An inverted-V tail has a short flat top that joins its two slopes. A bent tube inside carries the bending. This part is the upper half of the fairing round that tube; a lower half is glued to it at mid-thickness.

Take the tube's axis at the middle of the flat top as datum.

- The tube is 18 mm across. Its axis runs level between corners 161 mm to each side, then turns down by 30 degrees, at a radius of 60 mm.
- The slopes' skins begin 17 mm beyond each corner. Their section is symmetrical: 235 mm from front to rear, 33 mm thick, and 3 mm at the trailing edge. The tube lies 41 mm behind the leading edge.
- The outside must run on smoothly from slope to slope.
- Air load at 140 km/h is about 80 N, shared with the lower half.
- Rain and sun; 40 a year.

A tube with two bends can't be pushed through a closed fairing, so the halves are laid on it from above and below. The upper one carries the slopes' section round the same path as the tube, level and then down, and ends 0.3 mm short of their skins. Overall it is about 367 mm wide.

The load is small, and a 1.6 mm wall takes it. Inside, a saddle 23 mm wide runs the whole length and fills the space between tube and skin. Its hollow has a radius of 9.1 mm, which leaves 0.1 mm for glue on the 18 mm tube. The saddle sets the fairing's height, but not its angle closely enough. At the fairing's ends the tube lies only 8.35 mm lower than in the middle, so 0.1 mm of play to each side lets the fairing tip by 0.2 / 8.35 = 0.024, or 1.4 degrees, either way. At the trailing edge, 194 mm behind the tube's axis, that is about 4.6 mm. A simple jig must therefore hold the trailing edge in line with the slopes' until the glue has set. The last 12 mm before the trailing edge are solid, because two walls would leave no useful space there.

Sintered nylon makes skin and saddle in one piece. Paint keeps off sun and rain.

The model, in build123d:

```python
"""Tail top upper."""

import math
from build123d import *

BOND = 0.1
SEAM = 0.3  # gap between neighbouring panels
BOOM_X = 1167
EDGE = 1.5
TAIL_SLOPE = 30
TAIL = ((-1145, 1870, 2105, 0.064, 0.064), (-78, 1870, 2105, 0.064, 0.064))
TAIL_FOIL = ((0.19, 0.23),) * 2
TAIL_ROOT_Z, TAIL_TOP_Z, TAIL_BEND_R = 869, 1450, 60
TAIL_SPAR_Y = 1911
TAIL_JOINER = (18, 2)


def sin(degrees):
    return math.sin(math.radians(degrees))


def cos(degrees):
    return math.cos(math.radians(degrees))


def tan(degrees):
    return math.tan(math.radians(degrees))


def flank(row, foil, side, u):
    """Height of a wing's upper (side 1) or lower (-1) surface at the part u of its chord: an elliptic nose, a parabola, a straight flank."""
    crest, straight = foil[side < 0]
    rise = row[3 + (side < 0)] * (row[2] - row[1])
    if u < crest:
        return side * (EDGE + rise) * math.sqrt(max(1 - (1 - u / crest) ** 2, 0))
    bend = 1 / ((straight - crest) * (2 - straight - crest))
    return side * (EDGE + rise * (1 - bend * (u - crest) ** 2 if u < straight else 2 * bend * (straight - crest) * (1 - u)))


def foil_point(row, foil, side, u, depth=0.0):
    """The point depth under a wing's surface."""
    chord, a, b = row[2] - row[1], max(u - 1e-4, 0), u + 1e-4
    way = Vector(0, (b - a) * chord, flank(row, foil, side, b) - flank(row, foil, side, a)).normalized() if u else Vector(0, 0, side)
    return Vector(row[0], row[1] + u * chord, flank(row, foil, side, u)) + Vector(0, way.Z, -way.Y) * (side * depth)


def foil_side(row, foil, side, depth=0.0, blunt=0.0):
    """One surface of a wing's section, from the nose to blunt before the trailing edge: a curve and a straight."""
    straight = foil[side < 0][1]
    points = [foil_point(row, foil, side, straight * (k / 14) ** 2, depth) for k in range(15)]
    end = foil_point(row, foil, side, 1 - blunt / (row[2] - row[1]), depth)
    ways = [Vector(0, 0, side) * abs(points[1].Z), (end - points[-1]).normalized() * (straight * (row[2] - row[1]) / 7)]
    return [Edge.make_spline(points, ways, parameters=list(range(15)), scale=False), Edge.make_line(points[-1], end)]


def foil_wire(row, foil, depth=0.0, blunt=0.0):
    """A wing's whole section."""
    above, below = (foil_side(row, foil, side, depth, blunt) for side in (1, -1))
    return Wire([*above, Edge.make_line(above[1] @ 1, below[1] @ 1), *below[::-1]])


def polygon(points, radius=0.0):
    """A flat face with rounded corners."""
    face = Face(Wire.make_polygon([Vector(p) for p in points]))
    face = face if face.normal_at().Z >= 0 else -face
    return face.fillet_2d(radius, face.vertices()) if radius else face


def pane(x0, x1, y0, y1, radius=0.0):
    return polygon([(x0, y0), (x1, y0), (x1, y1), (x0, y1)], radius)


def upward(wire):
    face = Face(wire)
    return face if face.normal_at().Z > 0 else -face


TAIL_CORNER_X = BOOM_X - (TAIL_TOP_Z - TAIL_ROOT_Z) / tan(TAIL_SLOPE)
TAIL_TOP_LEG = (TAIL_TOP_Z - TAIL_ROOT_Z) / sin(TAIL_SLOPE) + TAIL[0][0] - SEAM  # from the corner to the slope's skins


def tail_bridge(leg):
    """The tail's middle line over its flat top, z = 0, and leg down each slope."""
    with BuildLine(Plane.XZ) as line:
        x, z = TAIL_CORNER_X + leg * cos(TAIL_SLOPE), -leg * sin(TAIL_SLOPE)
        FilletPolyline((x, z), (TAIL_CORNER_X, 0), (-TAIL_CORNER_X, 0), (-x, z), radius=TAIL_BEND_R)
    return line.wire()


def tail_slope_end(leg):
    return Plane((TAIL_CORNER_X + leg * cos(TAIL_SLOPE), 0, -leg * sin(TAIL_SLOPE)), x_dir=(0, 1, 0), z_dir=(cos(TAIL_SLOPE), 0, -sin(TAIL_SLOPE)))


side = 1

row = (0, TAIL[0][1] - TAIL_SPAR_Y, TAIL[0][2] - TAIL_SPAR_Y, *TAIL[0][3:])
with BuildPart() as part:
    with BuildSketch(tail_slope_end(TAIL_TOP_LEG)):
        add(upward(Plane.YZ.to_local_coords(foil_wire(row, TAIL_FOIL))))
        add(upward(Plane.YZ.to_local_coords(foil_wire(row, TAIL_FOIL, 1.6, 12))), mode=Mode.SUBTRACT)
        Rectangle(TAIL_JOINER[0] + 5, 2 * flank(row, TAIL_FOIL, 1, 0.12) - 0.6)
        Circle(TAIL_JOINER[0] / 2 + BOND, mode=Mode.SUBTRACT)
        add(pane(-100, 300, *sorted((side * BOND / 2, side * 50))), mode=Mode.INTERSECT)
    sweep(path=tail_bridge(TAIL_TOP_LEG))

result = part.part
```
